A turntable on a small robot turns on a spindle below the deck. This part hangs from the deck and holds the spindle's two 6804 bearings (20 x 32 x 7). Sizes in mm, from the pan axis.

- Deck: 2.5 thick, with a 36.2 hole and countersunk M3 holes at ±17, ±16.5.
- A plate lies 26 below the deck's underside, with the same four screws, a recess 37 x 1 deep and a 29.5 hole. It holds the bearings in from below.
- A loose sleeve keeps the bearings' outer rings 11 apart.
- The spindle has a 23 shoulder above the upper bearing; a felt ring, 32 x 2, wipes it at deck level.
- A gear motor stands 21.5 in front of the axis, over the full height.
- Overturning moment 2.5 N m; slow turning, dry dust.
- 100 a year.

Bearings, sleeve and a top lip stack up to 7 + 11 + 7 + 2 = 27 mm, while only 26 lie between deck and plate. The lower bearing therefore stands 1 mm into the plate's recess. Round it, the housing has a spigot only 0.9 long, so the plate can reach the bearing's ring and hold the stack in.

The bearings' middles are 18 mm apart, so 2.5 N m puts 139 N on each. Both sit in one straight 31.99 bore, open from below, which keeps them in line.

Outside it is 56 across, enough for M3 threads 23.7 from the axis at both ends. A flat 21 from the axis clears the motor by 0.5. On top, a 36 mm pilot, 2 high, centres the housing in the deck, and its hollow holds the felt. It is turned from a 6061 slug; the flat is milled.

The part in build123d (millimetres):

```python
"""Pan housing."""

import math
from build123d import *

UP = (Align.CENTER, Align.CENTER, Align.MIN)
LEAD = 0.5  # lead-in chamfer
BREAK = 0.3  # broken edge
SLIP = 0.04  # clearance of a pilot, off the shaft
TAPPED = {2: 6.5, 3: 7.5, 4: 8.5, 5: 9}  # depth of blind threads
PITCH = {2: 0.4, 3: 0.5, 4: 0.7, 5: 0.8, 8: 1.25}
B6804 = (20, 32, 7)
SEAT_6804 = B6804[1] - 0.01
PAN_D, PAN_H, PAN_FLAT = 56, 26, 21
PAN_PILOT, PAN_PILOT_H, PAN_LIP_D, PAN_LIP = 36, 2, 29, 2
PAN_SPIGOT = 37
PAN_SEAT = 1
PAN_SCREWS = [(x, y) for x in (-17, 17) for y in (-16.5, 16.5)]
SPINDLE_SHOULDER = 23
DISC_FELT = (SPINDLE_SHOULDER - 0.2, 32, 2)  # soft felt, SAE F-10, that wipes the spindle's shoulder: hole, outside, thickness


def frame(origin, z_dir, x_dir=None):
    return Location(Plane(origin=origin, z_dir=z_dir, x_dir=x_dir))


def chamfered(outline):
    """The corners (diameter, z) of a turned outline; a third number is that corner's chamfer."""
    points = []
    for k, (d, z, *cut) in enumerate(outline):
        for d2, z2, *_ in (outline[k - 1], outline[(k + 1) % len(outline)]) if cut else ():
            share = cut[0] / math.hypot((d2 - d) / 2, z2 - z)
            points.append((d + (d2 - d) * share, z + (z2 - z) * share))
        if not cut:
            points.append((d, z))
    return points


def half_section(outline):
    with BuildSketch(Plane.XZ, mode=Mode.PRIVATE) as sketch:
        with BuildLine():
            Polyline(*[(d / 2, z) for d, z in chamfered(outline)], close=True)
        make_face()
    return sketch.sketch


def blind_thread(m, depth=None):
    """Thread at its major diameter, and the tap drill's run-out and point beyond it."""
    depth, core = depth or TAPPED[m], m - PITCH[m]
    full = depth + 3 * PITCH[m]
    with BuildPart(mode=Mode.PRIVATE) as tool:
        revolve(half_section([(0, 0), (m, 0), (m, -depth), (core, -depth), (core, -full), (0, -full - 0.3 * core)]), Axis.Z)
    return tool.part


PAN_HOUSING = [
    (SEAT_6804, -PAN_SEAT + 0.1, LEAD), (PAN_SPIGOT - SLIP, -PAN_SEAT + 0.1, BREAK), (PAN_SPIGOT - SLIP, 0), (PAN_D, 0, LEAD), (PAN_D, PAN_H, LEAD),
    (PAN_PILOT, PAN_H), (PAN_PILOT, PAN_H + PAN_PILOT_H, LEAD), (DISC_FELT[1], PAN_H + PAN_PILOT_H), (DISC_FELT[1], PAN_H),
    (PAN_LIP_D, PAN_H), (PAN_LIP_D, PAN_H - PAN_LIP), (SEAT_6804, PAN_H - PAN_LIP),
]

with BuildPart() as housing:
    revolve(half_section(PAN_HOUSING), Axis.Z)
    with Locations((0, -PAN_FLAT - PAN_D / 2)):  # room for the motor
        Box(PAN_D, PAN_D, PAN_H, align=UP, mode=Mode.SUBTRACT)
    with Locations(*[(x, y, PAN_H) for x, y in PAN_SCREWS], *[frame((x, y, 0), (0, 0, -1)) for x, y in PAN_SCREWS]):
        add(blind_thread(3), mode=Mode.SUBTRACT)

result = housing.part
```
